- A divider is twirled by this piece, between finger and thumb, to scribe a circle.
- It stands on the crown of a spring made of 1.2 mm strip. The crown has an elliptical slot, 3.5 mm along the strip and 1.7 mm across.
- Under the strip lies a washer of 6 mm outside diameter, 2.7 mm bore and 2.5 mm thickness. Strip and washer together measure 3.76 mm, as the washer's rim rests on the strip's curve.
- The piece must hold strip and washer together for good, and must not spin in the slot.
- Load: 30 N downward, plus the twirling.
- Room: up to 17.5 mm above the strip, so that the tool fits its pocket; 5 mm is free below the washer.
- Fingers and tool are often oily.
- Yearly need: 20,000.

Fast twirling wants a thin grip, and oily fingers want a rough one. The stem is 4.1 mm in diameter and 17.5 mm long. Raised diamonds, ten round and 23 rows high, bring it to about 4.5 mm, so a 14 mm thumb stroke gives a full turn. The top edge is rounded to 0.7 mm.

Below the shoulder, the tail is 2.5 mm wide with flats 1.5 mm apart. The flats key it in the slot. The tail runs through the 3.76 mm stack and is riveted to a domed head, 3.6 mm in diameter and 1.7 mm high, which overlaps the washer's bore by 0.45 mm all round.

At 20,000 a year, cold heading pays: it forms stem, shoulder and flat-sided tail in three blows, where a turned handle would need its flats milled. C10C is soft enough for the heading and the riveting. The knurl is rolled afterwards, and the handle is blackened before it is riveted.

The model, in FreeCAD:

```python
"""Handle. Knurled and riveted, or as it leaves the header; the origin is the shoulder that stands on the bow."""

from math import pi, radians, sqrt, tan

import FreeCAD as App
import Part
from FreeCAD import Vector

BOW_R = 11.8
BOW_T = 1.2
BOW_FLAT = 3.6
HANDLE_D, HANDLE_L, HANDLE_R = 4.1, 17.5, 0.7
DIAMONDS, DIAMOND_ROWS, DIAMOND_STEP, DIAMOND_W, DIAMOND_H = 10, 23, 0.7, 1.2, 0.3  # diamond knurl
CROWN_WASHER_T = 2.5  # a stock M2.5 spacer
TAIL_D, TAIL_FLATS = 2.5, 1.5  # flats key the handle to the bow
RIVET_D, RIVET_H = 3.6, 1.7
WASHER_D = 6
HANDLE_GRIP = BOW_R + BOW_T - sqrt(BOW_R**2 - ((WASHER_D - BOW_FLAT) / 2) ** 2) + CROWN_WASHER_T


def rivet_tail(grip, riveted, flats=None):
    """A tail down from z = 0 through the grip: with its head, or still straight and of the same volume."""
    if flats:
        x, y = (TAIL_D - flats) / 2, flats / 2
        outline = [
            Part.LineSegment(Vector(-x, -y, 0), Vector(x, -y, 0)),
            Part.Arc(Vector(x, -y, 0), Vector(TAIL_D / 2, 0, 0), Vector(x, y, 0)),
            Part.LineSegment(Vector(x, y, 0), Vector(-x, y, 0)),
            Part.Arc(Vector(-x, y, 0), Vector(-TAIL_D / 2, 0, 0), Vector(-x, -y, 0)),
        ]
    else:
        outline = [Part.Circle(Vector(0, 0, 0), Vector(0, 0, 1), TAIL_D / 2)]
    section = Part.Face(Part.Wire([curve.toShape() for curve in outline]))
    if not riveted:
        head_volume = pi * RIVET_H * (3 * (RIVET_D / 2) ** 2 + RIVET_H**2) / 6
        return section.extrude(Vector(0, 0, -grip - head_volume / section.Area))

    head_r = ((RIVET_D / 2) ** 2 + RIVET_H**2) / (2 * RIVET_H)
    bottom = Vector(0, 0, -grip - RIVET_H)
    middle = Vector(head_r * sqrt(0.5), 0, -grip - RIVET_H + head_r * (1 - sqrt(0.5)))
    rim = Vector(RIVET_D / 2, 0, -grip)
    center = Vector(0, 0, -grip)
    profile = Part.Wire(
        [
            Part.Arc(bottom, middle, rim).toShape(),
            Part.LineSegment(rim, center).toShape(),
            Part.LineSegment(center, bottom).toShape(),
        ]
    )
    head = Part.Face(profile).revolve(Vector(0, 0, 0), Vector(0, 0, 1), 360)
    return section.extrude(Vector(0, 0, -grip)).fuse(head)


finished = True

handle = Part.makeCylinder(HANDLE_D / 2, HANDLE_L)
top_edges = [edge for edge in handle.Edges if edge.CenterOfMass.z > HANDLE_L - 0.01]
handle = handle.makeFillet(HANDLE_R, top_edges)
handle = handle.fuse(rivet_tail(HANDLE_GRIP, finished, TAIL_FLATS)).removeSplitter()
if finished:
    base = DIAMOND_W / 2 * sqrt(0.5)  # half the side of the square
    top = base - DIAMOND_H * tan(radians(40))
    foot = HANDLE_D / 2 - DIAMOND_H / 3
    diamond = Part.makeWedge(-base, foot, -base, -top, -top, base, foot + DIAMOND_H, base, top, top)
    diamond.rotate(Vector(0, 0, 0), Vector(0, 1, 0), 45)  # stand it on a corner
    diamond.rotate(Vector(0, 0, 0), Vector(0, 0, 1), -90)  # point it along +X
    knurl = [
        diamond.rotated(Vector(0, 0, 0), Vector(0, 0, 1), (row * 180 + i * 360) / DIAMONDS).translated(
            Vector(0, 0, row * DIAMOND_STEP)
        )
        for row in range(1, DIAMOND_ROWS + 1)
        for i in range(DIAMONDS)
    ]
    handle = handle.multiFuse(knurl).removeSplitter()

result = handle
Part.show(result)
```
